- Fixed magnetic core of a small 24 V coil (8,800 turns, 16 mA). It also carries the exhaust seat of a pilot valve and leads that exhaust out at its back.
- Datum: the pole face, x away from the armature.
- Armature: 4.5 mm across, lands on a non-magnetic shim (4 × 2 × 0.05 mm) lying on the pole face. Its 1.6 mm rubber pad is sunk 0.2 mm below its face and must shut the seat with a bite of 0.06 mm.
- Bobbin bore: 4.7 mm. An O-ring, 4.5 × 1 mm, seals round the core between x 18.4 and 19.75 in a 6.05 mm recess.
- Yoke: reamed 4.6 mm hole from x 19.75 to 22.05. The core is set to a gauged depth there and must stay put.
- 7 bar at the pole face's end, which pushes it outward with about 12 N; 200,000 a year.

The core has to be iron for the coil and a pipe for the air, so it is a magnetic stainless steel that needs no plating inside its passages.

The seat is a small cone on the pole face, 0.31 mm high: 0.2 for the sunken pad, 0.05 for the shim and 0.06 for the bite. Its rim is 0.6 mm across. The cone's foot is 1.2 mm wide and stays inside the shim's 2 mm hole.

Behind a 0.4 mm orifice, drilled 2.4 mm deep, the passage widens to 1.8 mm. That still leaves 84% of the 4.55 mm section for the flux.

The last 2.4 mm grow to 4.63 mm, a 0.03 mm press in the yoke, which lets the press set any depth and then holds against the 12 N. The rest clears the bobbin by 0.15 mm and leaves the O-ring 0.75 mm, a squeeze of 25%.

It is turned from bar, pole face and seat in one chucking, then reversed for the passage and passivated.

The part in CadQuery (millimetres):

```python
"""Core."""

import cadquery as cq

ORIFICE = 0.4
SEAT_D = 0.6
SHIM, SEAT_BITE = (4, 2, 0.05), 0.06  # the armature lands on a non-magnetic shim, with the exhaust seat so far in its pad
YOKE_HOLE = 4.6
BOBBIN_BORE = 4.7
POLE_CHAMFER = 0.1
PAD_SUNK = 0.2
CORE_L = 22
CORE_LAND = 2.4


def turned(profile):
    """An outline of (x, radius) revolved about x."""
    return cq.Workplane("XY").polyline(profile).close().revolve(360, (0, 0, 0), (1, 0, 0))


def drilled(x, way, d, depth):
    """What a drill takes away, going in at x along +x (way 1) or -x (way -1)."""
    r = d / 2
    return turned([(x, 0), (x, r), (x + way * depth, r), (x + way * (depth + 0.6 * r), 0)])


CORE_D, CORE_NOSE = BOBBIN_BORE - 0.15, PAD_SUNK + SHIM[2] + SEAT_BITE


def core_outline():
    """(x, radius) from the pole face to the land that is pressed into the yoke."""
    r, land = CORE_D / 2, (YOKE_HOLE + 0.03) / 2
    return [(0, r - POLE_CHAMFER), (0.3, r), (CORE_L - CORE_LAND - 0.3, r), (CORE_L - CORE_LAND, land), (CORE_L, land)]


result = (
    turned([(-CORE_NOSE, 0), (-CORE_NOSE, SEAT_D / 2), (0, SEAT_D / 2 + CORE_NOSE), *core_outline(), (CORE_L, 0)])
    .cut(drilled(CORE_L, -1, 1.8, CORE_L - 2))
    .cut(drilled(-CORE_NOSE, 1, ORIFICE, 2.4))  # the pilot's exhaust
)
```
